Please design a corner for the frame that carries a multicopter's spray tank. Three 16 mm tubes meet in it, and their axes cross at one point, our zero. The leg runs right through, leaning 15 degrees with its foot toward +y. A side rail leaves level toward +x, a crossbar level toward -y. Rail and crossbar are cut to whatever length suits you and must not pull out. The corner slides along the leg during assembly, then stays where it is set. The tank's floor is 14.5 above zero. Anything that has to be tightened on the leg must be reached from -x, since the rail is in the way on the other side. A full tank at 2 g puts about 60 N on each corner. It gets sprayed and rinsed. Quantity: 120 a year.

The leg needs a clamp and the two level tubes need sockets, so the piece is an L with an ear. It is milled from 6061 and is 20 high, which leaves 4.5 under the tank.

The leg's 16.1 bore leans 15 degrees. At the top of the crossbar's socket, 8 above zero, it reaches 10.5 toward the crossbar, so both sockets stop 13 from zero and 2.4 mm of wall, measured square to the bore, is left there. Each socket takes 18 mm of tube, and an upright 3.2 hole, 24 from zero, takes a bolt through collar and tube. That bolt, not friction, keeps the frame together.

On the outward side a 1.5 mm slit runs through the full height, with an M3 pinch screw across it. Its head faces -x, clear of the rail. Until it is tightened, the corner slides on the leg. The collars are rounded to save weight.

The part in CadQuery (millimetres):

```python
"""Mirrored frame corner."""

import math
import cadquery as cq

SEAT_PLAY = 0.1
SLIT_W, CUTTER_R = 1.5, 4.5  # width of a clamp's slit; inside corners
LEG_D = 16
SPLAY = 15
CLAMP_D, CLAMP_SCREW, CLAMP_TIP_R, CLAMP_SEAT = 22, 11.5, 4.5, 3.5
CORNER_H = 20
CORNER_REACH = 31
CORNER_FLOOR = 13
CORNER_COLLAR = 17
CORNER_BOLT = 24
X, Y, Z = cq.Vector(1, 0, 0), cq.Vector(0, 1, 0), cq.Vector(0, 0, 1)


def rod(at, along, d, length):
    return cq.Workplane(cq.Plane(at, normal=along)).circle(d / 2).extrude(length)


def pinch(at, along, seat, far, sunk):
    """The holes of an M3 screw that draws a slit shut: at lies in the slit, the head bears seat before it, the thread runs out by far."""
    return (
        rod(at - along * sunk, along, 6, sunk - seat)
        .union(rod(at - along * seat, along, 3.4, seat - SLIT_W / 2))
        .union(rod(at + along * (SLIT_W / 2), along, 3, far - SLIT_W / 2))
    )


LEG_WAY = cq.Vector(0, -math.sin(math.radians(SPLAY)), math.cos(math.radians(SPLAY)))  # up the leg
CORNER_PINCH = cq.Vector(0, 12.8, 0)


def make_frame_corner():
    r = CLAMP_D / 2
    ring_y = 2
    reach = CLAMP_SCREW - 1
    tip_y = ring_y + reach
    lean = math.acos((r - CLAMP_TIP_R) / reach)
    c, s = math.cos(lean), math.sin(lean)
    flank_x = (c * (r - ring_y) - r) / s  # where the clamp's flank meets the arm

    # The outline: two arms and a clamp, a ring drawn out to a round tip
    part = (
        cq.Workplane("XY")
        .moveTo(r, ring_y)
        .threePointArc(
            (r * math.cos((math.pi / 2 - lean) / 2), ring_y + r * math.sin((math.pi / 2 - lean) / 2)),
            (r * s, ring_y + r * c),
        )
        .lineTo(CLAMP_TIP_R * s, tip_y + CLAMP_TIP_R * c)
        .threePointArc((0, tip_y + CLAMP_TIP_R), (-CLAMP_TIP_R * s, tip_y + CLAMP_TIP_R * c))
        .lineTo(flank_x, r)
        .lineTo(-CORNER_REACH, r)
        .lineTo(-CORNER_REACH, -r)
        .lineTo(-r, -r)
        .lineTo(-r, -CORNER_REACH)
        .lineTo(r, -CORNER_REACH)
        .close()
        .extrude(CORNER_H / 2, both=True)
        .edges("|Z")
        .edges(
            cq.selectors.NearestToPointSelector((-r, -r, 0))
            + cq.selectors.NearestToPointSelector((flank_x, r, 0))
        )
        .fillet(CUTTER_R)
    )

    for way in (X, Y):
        end = way * -CORNER_REACH
        # Round the arm outside the collar
        part = part.cut(
            cq.Workplane(cq.Plane(end, normal=way))
            .rect(CLAMP_D + 1, CLAMP_D + 1)
            .circle(r + 0.25)
            .extrude(CORNER_REACH - CORNER_COLLAR)
        )
        # Blind seat with its lead, and the bolt across it
        seat_d = LEG_D + SEAT_PLAY
        part = (
            part.cut(rod(end, way, seat_d, CORNER_REACH - CORNER_FLOOR))
            .cut(cq.Workplane(obj=cq.Solid.makeCone(seat_d / 2 + 0.5, seat_d / 2 - 0.2, 0.7, end, way)))
            .cut(rod(way * -CORNER_BOLT + Z * (CORNER_H / 2), Z * -1, 3.2, CORNER_H))
        )

    return (
        part.cut(rod(LEG_WAY * 14, LEG_WAY * -1, LEG_D + SEAT_PLAY, 28))
        .cut(pinch(CORNER_PINCH, X * -1, CLAMP_SEAT, 10, 11))
        .cut(cq.Workplane("XY", origin=(0, 29, 0)).box(SLIT_W, 50, 76))
    )


result = make_frame_corner().mirror("YZ")
```
